An arch of two legs carries a 1.6 kg lidar on a patrol robot, outdoors, and this is its left leg, 50 a year. From the arch's middle, the top of its foot plate and that plate's front edge: the foot plate reaches 178 mm out and 120 mm back, with screws and a cable grommet up to 123 mm out; the top plate's underside is 581 mm up, and beside the lidar's screws and lead (up to 53 mm out) it offers room as far as 109 mm out, from 113 to 164 mm back. A 19 mm square cross brace, which also carries a 1.2 kg antenna behind the arch, meets the leg's inner side 308 mm up and 92 mm back. Gussets join the web to both plates; the two at the foot stand outside the web, 34 and 86 mm back, 36 mm wide and 46 mm high. All these parts are of weldable aluminium, and someone may lean on the lidar sideways with 200 N.

The leg has to lean both inward and back, and be stiff without weight. A channel folded from 2.28 mm aluminium 5052 does this, and welds to its neighbours. It opens outward, so its flat web faces the brace and the cables.

The web's inner face stands 128 mm out at the foot, 5 mm clear of the grommet, and 76 mm at the top, clear of the lidar's lead. The channel tapers with the load: 104 mm deep with 42 mm flanges at the foot, 43 mm with 32 mm flanges at the top.

Sideways is its weak way. If the top corner gave no help, 100 N per leg over 581 mm would make 58 N m at the foot, about 27 MPa. Welding softens this alloy, so I want that margin. At the top the flanges' ends are cut aslant to clear the leaning joint with the plate. At the foot the whole channel is cut parallel to the plate, 0.3 mm above it, and the flanges are welded to it as the web is, for the 27 MPa needs the full section. Ends cut square and 1 mm short of the web's would stop 1 to 6 mm above the plate, too far to weld soundly, and the gussets there hold only the thin web, 26 mm away. Three small holes lie along the web's rear edge.

The part in CadQuery (millimetres):

```python
"""Left tower leg."""

import math
import cadquery as cq

GA13 = 2.28
PLATE_5 = 4.76
FOAM_SET = 1.4
DECK_Z = 786
TOWER_TOP, TOWER_FOOT = 1373, DECK_Z + FOAM_SET + PLATE_5
TOWER_WEB_X, TOWER_FLANGE, TOWER_FRONT, TOWER_REAR = (128, 76), (42, 32), (316, 425), (420, 468)
TOWER_HOLES, TOWER_HOLE_IN = {80: 10, 185: 5, 245: 5}, 18  # height on the web: diameter; and their distance from its rear edge

TOWER_LEAN = (TOWER_WEB_X[0] - TOWER_WEB_X[1]) / (TOWER_TOP - TOWER_FOOT)


def make_left_tower_leg():
    """A tapered channel, open outward. x runs out from the arch's middle; the foot plate's front edge is y = 308, and its top is z = 792.16."""
    web = cq.Plane(origin=(TOWER_WEB_X[0], 0, TOWER_FOOT), xDir=(0, 1, 0), normal=(1, 0, TOWER_LEAN))
    long, t, r = (TOWER_TOP - TOWER_FOOT) * math.hypot(1, TOWER_LEAN) - 0.2, GA13, GA13
    corners = [(TOWER_FRONT[1] + r + t, long), (TOWER_FRONT[0] + r + t, 0), (TOWER_REAR[0] - r - t, 0), (TOWER_REAR[1] - r - t, long)]
    leg = cq.Workplane(web).polyline(corners).close().extrude(t)
    for a, b, widths in ((*corners[:2], TOWER_FLANGE[::-1]), (*corners[2:], TOWER_FLANGE)):
        a, b = web.toWorldCoords(a), web.toWorldCoords(b)
        along = (b - a).normalized()
        out, run = along.cross(web.zDir), (b - a).Length
        start, end = (-6, run - 1) if along.z > 0 else (1, run + 6)  # the lower ends run on into the foot plate, and are cut below
        bend = (
            cq.Workplane(cq.Plane(origin=a, xDir=along, normal=out))
            .polyline([(start, 0), (end, 0), (end, t), (start, t)])
            .close()
            .revolve(90, (0, r + t, 0), (-1, r + t, 0))
        )
        rise = abs(TOWER_LEAN) * max(widths)  # the upper ends slope, to clear the top plate
        flange = (
            cq.Workplane(cq.Plane(origin=a + out * r + web.zDir * (r + t), xDir=along, normal=out))
            .polyline([
                (start, 0),
                (end, 0),
                (end - rise * (along.z > 0), widths[1] - r - t),
                (start + rise * (along.z < 0), widths[0] - r - t),
            ])
            .close()
            .extrude(t)
        )
        leg = leg.union(bend).union(flange)

    # web, bends and flanges all follow the foot plate, for their weld
    below = cq.Workplane("XY", origin=(TOWER_WEB_X[0], TOWER_REAR[0], TOWER_FOOT + 0.3)).rect(400, 400).extrude(-50)
    leg = leg.cut(below)

    for z, d in TOWER_HOLES.items():
        y = TOWER_REAR[0] + (TOWER_REAR[1] - TOWER_REAR[0]) * z / long - TOWER_HOLE_IN
        leg = leg.cut(cq.Workplane(web).moveTo(y, z).circle(d / 2).extrude(2 * t, both=True))
    return leg


result = make_left_tower_leg()
```
